A crank swings a toy dog's rump through this part, which must give way when a child holds or twists the rump.
- Datum: waist pin axis, x tailward; heights from the rump's floor; mm.
- Crank pin: 2 thick, circling x 8 at radius 1.5, 300 times a minute.
- On the rump: a post 2.2 thick at x 12.4 and an arbor 2.2 thick at x 22.3.
- Height: 1.48 over the floor at the arbor, 1.65 elsewhere.
- Normal running takes 2 mN m at the waist. It should act as a rigid slot up to about twice that.
- Overload: the rump can be forced from 10.8° on one side to 13° on the other while the crank stands still. No lasting set.
- 300,000 a year.

Two wire legs 2.2 mm apart make the slot, and the post between them fixes its middle. I wind it from 0.5 mm spring steel wire: a coil of 1.6 turns with a 2.5 mm bore, and legs that cross in front of it. Because they cross, pushing either leg outward winds the coil tighter, which is the right way to load it.

It is wound about 20 degrees short of its fitted angle, so the legs grip the post with some 10 N mm. With the crank pin at its nearest to the waist, 15.8 mm from the coil, they open at 0.63 N. That is 4.1 mN m, twice the running load.

In the worst twist a leg opens 3.2 mm. The moment rises to about 16 N mm, so the pin sees 1.1 N and the wire 32 x 16 / (π x 0.5³) = 1,300 MPa, which hard-drawn spring wire of this size bears. The spring is 1.4 mm high in all.

The model, in CadQuery:

```python
"""Drive spring. The lower leg starts at the origin and runs along x; the coil winds tighter as either leg is pushed outward."""

import math
import cadquery as cq

WIRE_D = 0.5
COIL_R = 1.5
COIL_PITCH = 0.55
COIL_X = 22.3
LEG_GAP = 2.2
LEG_ANGLE = 20
LEG_TIP = 5.5
COIL_ANGLE = 540 + 2 * LEG_ANGLE
LEG_Y = (LEG_GAP + WIRE_D) / 2
LEG_CROSSING = (LEG_Y + COIL_R * (2 * math.cos(math.radians(LEG_ANGLE)) - 1)) / math.sin(math.radians(LEG_ANGLE))
LEG_L = COIL_X - 2 * COIL_R * math.sin(math.radians(LEG_ANGLE)) - LEG_CROSSING * math.cos(math.radians(LEG_ANGLE)) - LEG_TIP

knee = (COIL_R * math.sin(math.radians(LEG_ANGLE)), COIL_R * (1 - math.cos(math.radians(LEG_ANGLE))))
leg = (
    cq.Workplane("XY")
    .hLine(LEG_L)
    .tangentArcPoint(knee)
    .polarLine(LEG_CROSSING, LEG_ANGLE)
    .wire()
    .val()
)

rise = COIL_PITCH * COIL_ANGLE / 360
coil = cq.Wire.makeHelix(COIL_PITCH, rise, COIL_R, lefthand=True).moved(
    cq.Location((COIL_X - LEG_TIP, LEG_Y, 0), (0, 0, 90 + LEG_ANGLE))
)
upper_leg = leg.mirror("XZ", (0, LEG_Y, 0)).moved(cq.Location((0, 0, rise)))

wire = cq.Wire.assembleEdges(leg.Edges() + coil.Edges() + upper_leg.Edges()[::-1])

result = cq.Workplane("YZ").circle(WIRE_D / 2).sweep(wire, transition="transformed")
```
